This housing carries the rotating claw on the robot's wrist. Datum is the middle of its rear face, which bolts to a wrist housing about 74 × 58 mm with M4 threads at ±31.5 and ±23 mm. Two 5 mm dowels stand 6 mm out of it, at ±22 mm along its 74 mm side and 24 mm above the middle, seen from the front with the roll motor's side on the right. The claw's spindle runs 11 mm to one side of the middle, in a 20 × 32 × 7 bearing at 15 to 22 mm and a 35 × 47 × 7 one at 96 to 103 mm. The front bearing takes push and pull; the rear one must float. A circlip beside the front bearing needs a 45 mm clear bore. A 2.5 mm plate on the front face holds that bearing with four M3 screws: two 24 mm from the middle on the spindle's side, at ±25.5 mm, and two 14 mm from it on the motor's side, at ±23 mm.

The roll motor's axis is 17 mm to the other side. Gears 41 and 19 mm across fill the first 12 mm, and the larger one's 26 mm hub runs on to the rear bearing. A 15 mm bush for the pinion's hub goes at 13 to 20 mm. The claw holds 8 kg, 316 mm ahead of the rear face. It must keep water out and grease in. 60 a year.

The payload hangs far ahead of the bearings. With 81 mm between them, 8 kg puts 78.5 × 297.5/81 = 288 N on the front one, so the seats must be stiff and in line. I bore both from the front in one set-up, in a 103 mm block of 6061 with the wrist's 74 × 58 mm outline. A welded or split barrel would lose that alignment.

The front seat is 47 mm wide and 7 mm deep. It ends on a 1 mm shoulder, and a screwed plate in front closes it, so the bearing is held both ways. The rear seat is 8.5 mm deep for a 7 mm bearing. I bore it to H7, which leaves the outer ring 0 to 0.036 mm of play, so that the bearing can float; a tighter fit could hold it fast.

The gear chamber is 13 mm deep, with the bush's seat in its floor. Two dowels place the barrel on the wrist, so the gears keep their distance. The M4 heads lie deep in their holes, 42 mm from the rear. A pocket beside the bore takes out weight and leaves 2.5 and 3 mm walls, but only 1.5 mm beside the front seat.

The front and rear faces are plain, with no groove for a seal. Dry, they would let water in and grease out, so I bed both on flange sealant. The front bearing is a sealed one, as an open one would leak between its rings. The grease hole in the side opens into the bore, so it is tapped M3 through the 9.4 mm wall, and an M3 × 6 screw closes it. That screw and the M4 screws get threadlocker to seal their threads, as the M4 holes stay open to the front and two of them run through into the wrist housing.

The model, in build123d:

```python
"""Roll barrel."""

from collections import namedtuple
from math import acos, atan2, cos, degrees, hypot, radians, sin, tan
from build123d import *

HAND_R = 37
HAND_HALF = 29
BARREL_L = 103
ROLL_DROP = 11
GEAR_ROOM = 13
BUSH_D = 15
BUSH_L = 7
Spur = namedtuple("Spur", "m wheel pinion")
ROLL_GEARS = Spur(1, 39, 17)
PITCH = {3: 0.5, 4: 0.7, 5: 0.8, 6: 1, 8: 1.25, 10: 0.75, 12: 1.5, 16: 1.5, 20: 1}
CLEAR = {3: 3.4, 4: 4.5, 5: 5.5, 6: 6.6, 8: 9}
CAP_HEAD = {3: 5.5, 4: 7, 5: 8.5, 6: 10}
BEARINGS = {"6204": (20, 47, 14), "6906": (30, 47, 9), "6904": (20, 37, 9), "6807": (35, 47, 7), "6804": (20, 32, 7),
            "6803": (17, 26, 5), "6801": (12, 21, 5), "7203": (17, 40, 12), "7001": (12, 28, 8), "3000": (10, 26, 12)}
LEAD_IN = 0.5
DOWEL_D = 5
DOWEL_DEPTH = 7.5
PY = (0, 1, 0)
PZ = (0, 0, 1)
NZ = (0, 0, -1)
CUT = Mode.SUBTRACT


def polar(r, angle, about=(0, 0)):
    return about[0] + r * cos(radians(angle)), about[1] + r * sin(radians(angle))


def grid(dx, dy, about=(0, 0)):
    """The corners of a rectangle with these half sides; two points if one of them is 0."""
    return [(about[0] + x, about[1] + y) for x in sorted({-dx, dx}) for y in sorted({-dy, dy})]


def at_z(z, points=((0, 0),)):
    return [(x, y, z) for x, y in points]


def centres(gears):
    return gears.m * (gears.wheel + gears.pinion) / 2


BARREL_DOWELS = grid(22, 0, (0, 24))
BARREL_SCREWS = grid(31.5, 23)
GREASE_PORT = (0, HAND_HALF, 26)
RETAINER_SCREWS = [(-24, -25.5), (-24, 25.5), (14, -23), (14, 23)]


def wrap(circles):
    """The face inside a line drawn anticlockwise round circles (x, y, r); a negative r is a hollow corner, 0 a sharp one."""
    pairs = list(zip(circles, circles[1:] + circles[:1]))
    normals = [degrees(atan2(b[1] - a[1], b[0] - a[0]) - acos((a[2] - b[2]) / hypot(b[0] - a[0], b[1] - a[1]))) for a, b in pairs]
    edges = []
    for k, (a, b) in enumerate(pairs):
        if a[2]:
            sweep_angle = (normals[k] - normals[k - 1]) % 360 - 360 * (a[2] < 0)
            edges.append(Edge.make_three_point_arc(*(polar(a[2], normals[k - 1] + sweep_angle * f, a) for f in (0, 0.5, 1))))
        edges.append(Edge.make_line(polar(a[2], normals[k], a), polar(b[2], normals[k], b)))
    return Face(Wire(edges))


def rounded(corners, radius=0):
    """A polygon through corners (x, y) or (x, y, fillet radius)."""
    if sum(a[0] * b[1] - a[1] * b[0] for a, b in zip(corners, corners[1:] + corners[:1])) < 0:
        corners = corners[::-1]
    circles = []
    for before, here, after in zip(corners[-1:] + corners, corners, corners[1:] + corners[:1]):
        r, point = here[2] if len(here) > 2 else radius, Vector(*here[:2])
        back, on = (Vector(*before[:2]) - point).normalized(), (Vector(*after[:2]) - point).normalized()
        centre = point + (back + on).normalized() * (r / sin(acos(back.dot(on)) / 2)) if r else point
        circles.append((centre.X, centre.Y, r if on.cross(back).Z > 0 else -r))
    return wrap(circles)


def oblong(x0, x1, y0, y1, radius=0):
    return rounded([(x0, y0), (x1, y0), (x1, y1), (x0, y1)], radius)


def panel(length, width, radius=0, about=(0, 0)):
    return oblong(about[0] - length / 2, about[0] + length / 2, about[1] - width / 2, about[1] + width / 2, radius)


def slab(face, z0, z1, mode=Mode.ADD, plane=Plane.XY):
    """Extrudes a sketch between two heights."""
    extrude(plane.offset(min(z0, z1)) * face, abs(z1 - z0), dir=plane.z_dir, mode=mode)


def spun(section, mode=Mode.ADD, plane=Plane.XY):
    revolve(plane * (Plane.XZ * section), Axis(plane.origin, plane.z_dir), mode=mode)


def mouths(points, out):
    return Locations(*[Plane(p, z_dir=out).location for p in points])


def drill(points, out, d, depth):
    """Holes from points on a face that looks along out."""
    with mouths(points, out):
        Cylinder(d / 2, depth, align=(Align.CENTER, Align.CENTER, Align.MAX), mode=CUT)


def tap(points, out, m, depth):
    """Blind tapped holes, drilled three pitches deeper."""
    drill(points, out, m, depth)
    drill(points, out, m - PITCH[m], depth + 3 * PITCH[m])


def seat(points, out, d, depth, lead_in=LEAD_IN):
    drill(points, out, d, depth)
    with mouths(points, out):
        Cone(d / 2, d / 2 + lead_in, lead_in, align=(Align.CENTER, Align.CENTER, Align.MAX), mode=CUT)


def counterbore(points, out, m, depth, sunk):
    drill(points, out, CLEAR[m], depth)
    drill(points, out, CAP_HEAD[m] + 1, sunk)


def dowel_holes(points, out, drill_point=118):
    """Blind and reamed."""
    for p in points:
        spun(rounded([(0, 0), (DOWEL_D / 2, 0), (DOWEL_D / 2, -DOWEL_DEPTH), (0, -DOWEL_DEPTH - DOWEL_D / 2 / tan(radians(drill_point / 2)))]), CUT, Plane(p, z_dir=out))


ROLL_MOTOR_Y = centres(ROLL_GEARS) - ROLL_DROP

# Both end faces are bedded on flange sealant, the front bearing is a sealed one, and threadlocker seals the M4 screws and the grease hole's screw
axis = [(-ROLL_DROP, 0)]
with BuildPart() as p:
    slab(panel(2 * HAND_R, 2 * HAND_HALF, 6), 0, BARREL_L)
    slab(wrap([(-ROLL_DROP, 0, 22), (ROLL_MOTOR_Y, 0, 13.5)]), 0, GEAR_ROOM, CUT)
    seat([(ROLL_MOTOR_Y, 0, GEAR_ROOM)], NZ, BUSH_D, BUSH_L)
    seat(at_z(BARREL_L, axis), PZ, BEARINGS["6807"][1], 7)
    drill(at_z(BARREL_L, axis), PZ, 45, BARREL_L - 23)  # clears the lugs of the spindle's circlip
    seat(at_z(23, axis), PZ, BEARINGS["6804"][1], 8.5)  # bored to H7, so that the rear bearing floats
    drill(at_z(15, axis), PZ, 28, 2)
    slab(oblong(14, 34, -17, 17, 8.5), 25, BARREL_L, CUT)
    dowel_holes(at_z(0, BARREL_DOWELS), NZ, 140)
    counterbore(at_z(BARREL_L, BARREL_SCREWS), PZ, 4, BARREL_L, BARREL_L - 42)
    tap(at_z(BARREL_L, RETAINER_SCREWS), PZ, 3, 7)
    tap([GREASE_PORT], PY, 3, 12)  # right through the wall; an M3x6 screw closes it

result = p.part
```
